A mains splitter needs a rigid middle that joins its inlet to two outlets and insulates the conductors between them. Datum: inlet mouth y = 0, inlet axis x = z = 0.

- Inlet: rear face at y = 19; boss 18 × 10 mm to y = 22.5, with lips 11 mm wide and 1 mm high above and below from y = 21. Three hollows in the boss's back, 3.5 mm deep, are for the core to fill.
- Outlets at x = ±16: rear ends 21 × 15.8 mm from y = 44, with ears 14 mm wide and 1.2 mm high above and below, to y = 46. Tips at y = 68.5. A cap closes each rear end; the forks pass through its three slots, whose mouths flare over 1 mm for the core to fill.
- Conductors: three flat forks, 2.6 × 1.2 mm, undersides at z = -5.2, 0 and 4; they must not shift. Each is welded to an inlet pin, 2 mm wide and 4 mm high, that runs back to y = 28.5; the pins' axes are at x = -7 and 7, z = -2, and at x = 0, z = 2.
- Load: 100 N at an outlet's tip, pulling or leaning.
- Room: 23 × 16.6 mm at the neck, 55 × 25 mm at the outlets, including a skin of about 1 mm.
- Inserts melt at about 220 °C. 100,000 a year.

Rigid flame-retardant PVC is stiff enough to hold the outlets and is injected cool enough not to melt the inserts. Moulding it round everything fills the gaps between conductors with solid insulation.

The front runs on to y = 48.8, so about 2.65 mm of plastic closes ahead of each ear. Leaning up or down gives 100 × 24.5 / 17 = 144 N on one ear, and 144 / (14 × 2.65) = 3.9 MPa of shear there. At the inlet, 2 mm closes in front of the lips. That joint has the longer lever and needs a test.

Melt would push the thin forks aside, so pairs of 2 mm mould pins pinch each one at three places. Their holes stay open for the skin to fill. Three coring holes, 2.4 to 5 mm wide, the widest right through, thin the heavy spots and key the skin. The halves part at mid height, with 2° of draft on the sides and 1° on the front.

CAD program (CadQuery, mm):

```python
"""Core."""

import cadquery as cq
from math import atan2, cos, radians, sin, tan

DRAFT = 0.5  # smooth faces
GRAIN_DRAFT = 2  # the core's sides
POLE_X, POLE_Z = 7, 2
LINE, NEUTRAL, EARTH = (-POLE_X, -POLE_Z), (POLE_X, -POLE_Z), (0, POLE_Z)
SHROUD_L = 19
RECESS_L = 16.5
BOSS, BOSS_L = (18, 10, 3, 1, 1), 3.5  # carries the pins
BOSS_END = SHROUD_L + BOSS_L
BOSS_HOLE_D, BOSS_HOLE_AT = 2.4, (4.2, 2.5)  # coring
BOSS_SLOT, BOSS_SLOT_Z = (8, 2.4), -2.6  # coring
HOOK_W, HOOK_H, HOOK_T = 11, 1, 1.5  # two lips on the boss anchor it in the core
PIN_T, PIN_W = 2, 4
PIN_TAIL = 12  # behind the floor of the recess
FLARE = [
    (SHROUD_L, 23, 17.6, 5.5, 3.5),
    (23, 23.6, 16.8, 5.5, 3),
    (27, 26.2, 16.6, 5.5, 2.5),
    (31, 31.2, 17.2, 5.5, 2),
    (35, 38, 18.6, 5.5, 2),
    (39, 46, 21, 5.5, 2),
    (41.5, 51.4, 23, 5.5, 2),
    (43, 54.4, 24.3, 5.5, 2),
    (44, 55.5, 24.9, 5.5, 2),
    (45, 55.8, 25, 5.5, 2),
]
FLANGE_Y = 50
AXIS_Z = FLARE[-1][2] / 2
NOSE = (23, 15.8, 5.3, 4, 2)  # IEC 60320 C13; the outline is that of the buried end
NOSE_X = 16
SPIGOT_W, SPIGOT_L = 21, 6  # the buried end
EAR_W, EAR_H, EAR_T = 14, 1.2, 2  # two ears anchor it in the core
POCKET_R = 0.4
CAP_TIGHT = 0.02  # a side, between a cap's slots and the fingers
FUNNEL_L, FUNNEL_ANGLE = 1, 30  # leads a finger into its slot
CHANNEL_TO = 2.5  # the bars' fingers end this far past FLANGE_Y
BAR_T, BAR_W, BAR_R = 1.2, 2.6, 0.6
FORK_Y, KNEE_Y = 32, 43.4
BAR_Z = PIN_W / 2  # from a pole's axis to its bar
FINGER_X = 0.5  # from a contact's axis to the middle of its finger
BAR_FROM, BAR_TO = BOSS_END + 2, FLANGE_Y + CHANNEL_TO  # the welds stand clear of the plastic
POWER_FORK = (-POLE_X, -NOSE_X - POLE_X + FINGER_X, NOSE_X - POLE_X + FINGER_X)  # x of the stem and of both fingers
EARTH_FORK = (0, -NOSE_X - FINGER_X, NOSE_X - FINGER_X)
CORE = [
    (SHROUD_L, 20.6, 14.4, 4.2, 2),
    (23.5, 20.6, 14.4, 4.2, 2),
    (28, 21, 12.8, 3.5, 1.5),
    (34, 29, 13.4, 3.5, 1.5),
    (39, 42, 15.6, 3.5, 1.5),
    (42.5, 50.6, 20.6, 4, 1.5),
    (43.5, 52.4, 21.2, 4, 1.5),
    (48.8, 52.4, 21.2, 4, 1.5),
]
CORE_HOLES = ((0, 26, 3, -1), (-4.4, 30.2, 2.4, 1), (0, 43, 5, -1), (0, 43, 5, 1))  # coring down to the parting: x, y, diameter and side
SUPPORT_D, SUPPORT_Y = 2, 40  # pins of the mould pinch each bar on both arms; the body fills all these holes
POWER_PINCH_Y, EARTH_PINCH_Y = 34.3, FORK_Y  # and a third time near the fork
CORE_DRAFT = 1
FLIP = cq.Location((0, 0, 0), (0, 1, 0), 180)
POLES = [
    cq.Location((LINE[0], 0, LINE[1])),
    cq.Location((NEUTRAL[0], 0, NEUTRAL[1])) * FLIP,
    cq.Location((EARTH[0], 0, EARTH[1])) * FLIP,
]
NOSES = [cq.Location((x, FLANGE_Y, 0)) for x in (-NOSE_X, NOSE_X)]
POWER_BARS = [
    cq.Location((0, 0, -POLE_Z)) * turn * cq.Location((0, 0, -BAR_Z - BAR_T))
    for turn in (cq.Location(), FLIP)
]
EARTH_BAR = cq.Location((0, 0, POLE_Z + BAR_Z))


def backward(y):
    """The workplane across the product at y that looks to -Y."""
    return cq.Workplane("XZ", origin=(0, y, 0))


def forward(y):
    """The workplane across the product at y that looks to +Y; its x is reversed."""
    return cq.Workplane(cq.Plane((0, y, 0), (-1, 0, 0), (0, 1, 0)))


def both_sides(point):
    return point, (-point[0], point[1])


def keyed(w, h, key, lower_r, upper_r):
    """The coupler's outline, with two chamfered corners."""
    points = [(-w / 2, -h / 2), (w / 2, -h / 2), (w / 2, h / 2 - key), (w / 2 - key, h / 2), (key - w / 2, h / 2), (-w / 2, h / 2 - key)]
    return (
        cq.Sketch()
        .polygon(points + points[:1])
        .vertices("not <Y").fillet(upper_r).reset()
        .vertices("<Y").fillet(lower_r).reset()
    )


def section(y, w, h, upper_r, lower_r):
    """A section of the core, drafted both ways from the parting at mid height."""
    x = w / 2 - h / 2 * tan(radians(GRAIN_DRAFT))
    points = [(w / 2, 0), (x, h / 2), (-x, h / 2), (-w / 2, 0), (-x, -h / 2), (x, -h / 2)]
    outline = (
        cq.Sketch()
        .polygon(points + points[:1])
        .vertices(">Y").fillet(upper_r).reset()
        .vertices("<Y").fillet(lower_r).reset()
    )
    return outline.moved(cq.Location((0, 0, -y)))


def pins():
    """The tails of the three pins, from the floor of the recess."""
    return backward(RECESS_L).pushPoints([LINE, NEUTRAL, EARTH]).rect(PIN_T, PIN_W).extrude(-PIN_TAIL)


def boss_coring():
    """Three hollows in the back of the shroud's boss; the core keys into them."""
    return (
        backward(BOSS_END)
        .pushPoints(both_sides(BOSS_HOLE_AT)).circle(BOSS_HOLE_D / 2)
        .pushPoints([(0, BOSS_SLOT_Z)]).slot2D(*BOSS_SLOT)
        .extrude(BOSS_L, taper=CORE_DRAFT)
    )


def shroud_form():
    """The outside of the shroud's boss."""
    hooks = backward(BOSS_END).rect(HOOK_W, BOSS[1] + 2 * HOOK_H).extrude(HOOK_T).edges("|Y").fillet(POCKET_R)
    return forward(SHROUD_L).placeSketch(keyed(*BOSS)).extrude(BOSS_L).union(hooks)


def nose_form():
    """The outside of a nose's buried end."""
    flats = (  # so that the body closes round the buried end
        forward(-SPIGOT_L)
        .pushPoints(both_sides((SPIGOT_W, 0)))
        .rect(SPIGOT_W, NOSE[1])
        .extrude(SPIGOT_L, taper=DRAFT)
    )
    ears = forward(-SPIGOT_L).rect(EAR_W, NOSE[1] + 2 * EAR_H).extrude(EAR_T).edges("|Y").fillet(POCKET_R)
    return forward(-SPIGOT_L).placeSketch(keyed(*NOSE)).extrude(SPIGOT_L, taper=DRAFT).cut(flats).union(ears)


def funnels():
    """The mouths of a cap's three slots; the core fills them."""
    w, h = BAR_W - 2 * CAP_TIGHT, BAR_T - 2 * CAP_TIGHT
    flare = 2 * FUNNEL_L * tan(radians(FUNNEL_ANGLE))
    funnel = (
        cq.Workplane("XZ", origin=(FINGER_X, FUNNEL_L - SPIGOT_L, -BAR_Z - BAR_T / 2))
        .rect(w, h)
        .workplane(offset=FUNNEL_L)
        .rect(w + flare, h + flare)
        .loft(ruled=True)
    )
    return [funnel.val().moved(pole) for pole in POLES]


def fork_corners(stem, left, right):
    """The outline of a bar that forks from a pin at x = stem to two contacts."""
    half = BAR_W / 2
    a, b = atan2(stem - left, KNEE_Y - FORK_Y), atan2(right - stem, KNEE_Y - FORK_Y)
    mitre_a, mitre_b, crotch = half * tan(a / 2), half * tan(b / 2), half / sin((a + b) / 2)
    return [
        (stem - half, BAR_FROM), (stem + half, BAR_FROM), (stem + half, FORK_Y - mitre_b),
        (right + half, KNEE_Y - mitre_b), (right + half, BAR_TO), (right - half, BAR_TO), (right - half, KNEE_Y + mitre_b),
        (stem + crotch * sin((b - a) / 2), FORK_Y + crotch * cos((b - a) / 2)),
        (left + half, KNEE_Y + mitre_a), (left + half, BAR_TO), (left - half, BAR_TO), (left - half, KNEE_Y - mitre_a),
        (stem - half, FORK_Y - mitre_a),
    ]


def make_bar(fork):
    return cq.Workplane("XY").polyline(fork_corners(*fork)).close().extrude(BAR_T).edges("|Z").fillet(BAR_R)


def supports(stem, left, right, pinch_y):
    """The three pairs of mould pins that hold a bar."""
    spots = [(stem + (x - stem) * (y - FORK_Y) / (KNEE_Y - FORK_Y), y) for x, y in ((left, pinch_y), (left, SUPPORT_Y), (right, SUPPORT_Y))]
    return (
        cq.Workplane("XY", origin=(0, 0, BAR_T))
        .pushPoints(spots)
        .circle(SUPPORT_D / 2)
        .extrude(2 * AXIS_Z, taper=-DRAFT)
        .mirror("XY", (0, 0, BAR_T / 2), union=True)
    )


def core_form():
    """The outside of the core."""
    form = cq.Workplane("XZ").placeSketch(*[section(*row) for row in CORE]).loft(ruled=True)
    # draft on the front face
    form = form.intersect(
        cq.Workplane("XY").rect(FLARE[-1][1], 2 * CORE[-1][0]).extrude(AXIS_Z, both=True, taper=CORE_DRAFT)
    )
    for x, y, d, side in CORE_HOLES:
        form = form.cut(cq.Workplane("XY").center(x, y).circle(d / 2).extrude(side * AXIS_Z, taper=-DRAFT))
    power_supports = supports(*POWER_FORK, POWER_PINCH_Y).val()
    for place in POWER_BARS:
        form = form.cut(cq.Workplane(obj=power_supports.moved(place)))
    form = form.cut(cq.Workplane(obj=supports(*EARTH_FORK, EARTH_PINCH_Y).val().moved(EARTH_BAR)))
    form = form.cut(shroud_form())
    nose = nose_form().val()
    for place in NOSES:
        form = form.cut(cq.Workplane(obj=nose.moved(place)))
    return form


def make_core():
    core = core_form().union(boss_coring())
    for funnel in funnels():
        for place in NOSES:
            core = core.union(cq.Workplane(obj=funnel.moved(place)))
    core = core.cut(pins())
    power_bar = make_bar(POWER_FORK).val()
    for place in POWER_BARS:
        core = core.cut(cq.Workplane(obj=power_bar.moved(place)))
    return core.cut(cq.Workplane(obj=make_bar(EARTH_FORK).val().moved(EARTH_BAR)))


result = make_core()
```
